Behind a servo motor's winding, one insulator carries the copper bars that join the coils. Datum: its seat on twelve coil supports; heights rearward, mm.

- Supports: walls at radius 56.5 to 58.3, corners to 59.7. Housing bore Ø124.
- Coil tails Ø1.1: radius 37 at 45° and every 60°; radius 43.5 at 15°, 135°, 255°; radius 53.5 at 75°, 195°, 315°.
- Bars 3.6 x 1: a star arc at radius 37; three phase arcs of radius 48.5, centred 5 off the axis, each joining a 43.5 tail to the 53.5 tail opposite. Surface path between bars at least 5.
- The housing's inner rib, 8 wide at 30°, starts at height 8 and must set the stator's angle.
- Loose leads must not touch the Ø32 shaft; a bearing hub begins at 23.5. The shaft comes in from the front with its Ø52 rear bearing already on, which must pass through the insulator.
- Sensor socket Ø6.4 x 6 at 90°, radius 54, height 43, through a Ø10.5 hole.
- 120 °C; 5,000 a year.

One moulding in PBT-GF30 V0 does all of this, since every feature can draw along the axis. A plate 3 thick lies on the supports, and a 4 mm skirt reaches down round their corners to centre it.

The bars lie in pockets 1 deep with 0.2 of play, and each tail has a 2.4 hole to come up through. The star bar is only 2.9 from the ends of the phase bars, short of the 5 asked. A 4 mm rib stands round it, and others stand where phase bars run side by side, so the surface path has to climb over them.

A collar 21.5 high keeps the leads off the shaft and stops 2 short of the bearing hub. Its bore of 56 lets the Ø52 bearing through with 2 all round. Two prongs, 8.3 apart, straddle the 8 wide rib. They reach height 15, so they engage it by 7.

The tower for the sensor socket tapers from 10 to 9.3, which leaves about 0.5 all round in the Ø10.5 hole.

The model, in CadQuery:

```python
"""Connection ring."""

import math
import cadquery as cq

STACK_Z, STACK_L = 55, 110
STACK_END = STACK_Z + STACK_L
TEETH = 12
CAP_OUT_H = 15
MOULD_DRAFT = 1
TOOTH_ANGLES = [(k + 0.5) * 360 / TEETH for k in range(TEETH)]
SLOT_ANGLES = [k * 360 / TEETH for k in range(TEETH)]
RING_Z = STACK_END + CAP_OUT_H
RING_ID, RING_OD, RING_T, RING_SKIRT, RING_SKIRT_T, RING_POCKET = 56, 123, 3, 4, 1.5, 1
GUARD_H, GUARD_T, GUARD_LEAN = 21.5, 2.4, 0.5  # a collar that keeps the leads off the shaft
BAR_W = 3.6
BAR_PLAY = 0.2
BAR_R = 48.5
BAR_OFFSET = 5
STAR_R = 37
BARRIER_T, BARRIER_H, BARRIER_AT, BARRIER_FROM, BARRIER_ARC = 1.6, 4, 3.2, -12, 92
TAIL_WAY = 2.4
PHASE_ANGLES = TOOTH_ANGLES[::4]
STAR_ANGLES = TOOTH_ANGLES[1::2]
FORK_FROM, FORK_L, FORK_T, FORK_H, FORK_PLAY = 57.2, 3.6, 2.4, 12, 0.3  # it straddles the housing's earth rib, and clocks the stator as it goes in
SENSOR_ANGLES = SLOT_ANGLES[1:6:2]
TOWER_ANGLE = SENSOR_ANGLES[1]
TOWER_R = 54
TOWER_D = 10
TOWER_BORE = 7.1
TOWER_DRAFT = 0.5
TOWER_END = 223
JACK_D = 6.4
JACK_L = 6
EARTH_RIB_ANGLE = 30
EARTH_RIB_W = 8


def polar(radius, angle):
    return radius * math.cos(math.radians(angle)), radius * math.sin(math.radians(angle))


def turned(points, arc=360):
    """A round piece from its closed outline (radius, z)."""
    return cq.Workplane("XZ").polyline(points).close().revolve(arc, (0, 0, 0), (0, 1, 0))


def within(profile):
    """What a boring tool clears inside a profile."""
    return turned([*profile, (0, profile[-1][1]), (0, profile[0][1])])


TOWER_AT = polar(TOWER_R, TOWER_ANGLE)
PHASE_TAILS = [(BAR_R - BAR_OFFSET, 0), (-BAR_R - BAR_OFFSET, 0)]
BAR_END = 3  # degrees past the last hole


def bar_arc(origin, radius, start, arc, width):
    """The outline of a round-ended bar bent about the origin."""
    middle, end = start + arc / 2, start + arc
    inside, outside = radius - width / 2, radius + width / 2

    def tip(angle, way):
        x, y = polar(radius, angle)
        dx, dy = polar(width / 2, angle + way)
        return x + dx, y + dy

    return (
        cq.Workplane("XY", origin=origin)
        .moveTo(*polar(outside, start))
        .threePointArc(polar(outside, middle), polar(outside, end))
        .threePointArc(tip(end, 90), polar(inside, end))
        .threePointArc(polar(inside, middle), polar(inside, start))
        .threePointArc(tip(start, -90), polar(outside, start))
        .close()
    )


TAIL_POINTS = [polar(x, a) for a in PHASE_ANGLES for x, _ in PHASE_TAILS] + [polar(STAR_R, a) for a in STAR_ANGLES]
TOWER_H = TOWER_END - RING_Z
TOWER_TOP_R = TOWER_D / 2 - (TOWER_H - RING_T) * math.tan(math.radians(TOWER_DRAFT))
TOWER_OUTSIDE = [(TOWER_D / 2, RING_T), (TOWER_TOP_R, TOWER_H - 0.6), (TOWER_TOP_R - 0.3, TOWER_H)]
TOWER_WAY = [(TOWER_BORE / 2 + 1, 0), (TOWER_BORE / 2, 1), (JACK_D / 2, TOWER_H - JACK_L), (JACK_D / 2, TOWER_H)]

outer, inner, lean = RING_OD / 2, RING_ID / 2, 0.1
between = (STAR_R + BAR_R - BAR_OFFSET) / 2
ring = turned([
    (inner, 0), (outer - RING_SKIRT_T, 0), (outer - RING_SKIRT_T + 0.4, -RING_SKIRT), (outer + lean, -RING_SKIRT), (outer - lean, RING_T),
    (inner + GUARD_T + 1, RING_T), (inner + GUARD_T, RING_T + 1), (inner + GUARD_T - GUARD_LEAN, GUARD_H), (inner + GUARD_LEAN, GUARD_H)])

floor = RING_T - RING_POCKET
star_pocket = bar_arc(
    (0, 0, floor), STAR_R, STAR_ANGLES[0] - BAR_END, STAR_ANGLES[-1] - STAR_ANGLES[0] + 2 * BAR_END, BAR_W + BAR_PLAY
).extrude(RING_POCKET)
phase_pocket = bar_arc((-BAR_OFFSET, 0, floor), BAR_R, -BAR_END, 180 + 2 * BAR_END, BAR_W + BAR_PLAY).extrude(RING_POCKET)
ring = ring.cut(star_pocket)
for angle in PHASE_ANGLES:
    ring = ring.cut(phase_pocket.rotate((0, 0, 0), (0, 0, 1), angle))
ring = ring.cut(cq.Workplane("XY").pushPoints(TAIL_POINTS).circle(TAIL_WAY / 2).extrude(RING_T))

# a rib round the star bar, and one wherever two phase bars run side by side
ring = ring.union(turned([
    (between + side * (BARRIER_T / 2 - up * lean), RING_T + up * BARRIER_H) for side, up in ((-1, 0), (1, 0), (1, 1), (-1, 1))]))
barrier_r, barrier_top = BAR_R + BARRIER_AT, RING_T + BARRIER_H
foot_half = BARRIER_T / 2
top_half = foot_half - BARRIER_H * math.tan(math.radians(MOULD_DRAFT))
barrier_tip = turned([(0, RING_T), (foot_half, RING_T), (top_half, barrier_top), (0, barrier_top)], 180)
barrier = (
    turned([
        (barrier_r - foot_half, RING_T), (barrier_r + foot_half, RING_T),
        (barrier_r + top_half, barrier_top), (barrier_r - top_half, barrier_top)], BARRIER_ARC)
    .union(barrier_tip.rotate((0, 0, 0), (0, 0, 1), 180).translate((barrier_r, 0, 0)))
    .union(barrier_tip.translate((barrier_r, 0, 0)).rotate((0, 0, 0), (0, 0, 1), BARRIER_ARC))
    .rotate((0, 0, 0), (0, 0, 1), BARRIER_FROM)
    .translate((-BAR_OFFSET, 0, 0))
)
for angle in PHASE_ANGLES:
    ring = ring.union(barrier.rotate((0, 0, 0), (0, 0, 1), angle))

fork = (
    cq.Workplane("XY", origin=(FORK_FROM + FORK_L / 2, 0, RING_T))
    .rarray(1, EARTH_RIB_W + FORK_PLAY + FORK_T, 1, 2)
    .rect(FORK_L, FORK_T)
    .extrude(FORK_H, taper=MOULD_DRAFT)
    .faces(">Z").edges().chamfer(0.7)
    .rotate((0, 0, 0), (0, 0, 1), EARTH_RIB_ANGLE)
)
ring = ring.union(fork)

ring = ring.union(within(TOWER_OUTSIDE).translate((*TOWER_AT, 0)))
ring = ring.cut(within(TOWER_WAY).translate((*TOWER_AT, 0)))

result = ring
```
